To change a worn brush, the user of a 24 V motor unscrews this cap from outside with an ordinary flat screwdriver; there are four on each motor, or 16,000 a year. In place, it presses a live 19 mm brass contact disc onto the end of the brush sleeve, so that 10 A can pass between them, holds back a brush spring of 3.9 N, and keeps fingers off the disc. Measured outward from the disc's face, the holder around it has an M22 x 1 internal thread from -0.7 to 3.8 mm and a rim at 4.3 mm.

The cap touches a live part and is handled from outside, so it is made of phenolic, which insulates and does not soften at a warm contact. It is pressed with its thread formed in the tool, so nothing is left to cut on 16,000 pieces a year.

Its underside is flat and covers the whole disc, which presses the disc evenly on the sleeve. The M22 x 1 thread is 3.5 mm high, so all of it engages and ends 0.3 mm before the holder's thread does. The 3.9 N of the spring is nothing to three and a half turns of this size.

A tapered boss rises 1.8 mm above the thread. It gives the screwdriver slot its 2 mm depth while only 0.2 mm is taken from the threaded disc. The slot is 1.4 mm wide at the top and 12 mm long in a 13 mm boss top, so its ends are closed and the blade cannot slide off sideways.

The part in build123d (millimetres):

```python
"""Brush cap."""

from build123d import *

POCKET_DRAFT = 3
CAP_M = 22
CAP_T = 3.5


def section(points):
    """Half the section of a round piece, from its (r, z) corners."""
    return Face(Wire.make_polygon([(r, 0, z) for r, z in points]))


with BuildPart() as cap:
    revolve(section([(0, 0), (CAP_M / 2, 0), (CAP_M / 2, CAP_T), (8.5, CAP_T), (6.5, CAP_T + 1.8), (0, CAP_T + 1.8)]), Axis.Z)
    with BuildSketch(Plane((0, 0, CAP_T + 1.8), z_dir=(0, 0, -1))):  # screwdriver slot
        Rectangle(1.4, 12)
    extrude(amount=2, taper=POCKET_DRAFT, mode=Mode.SUBTRACT)

result = cap.part
```
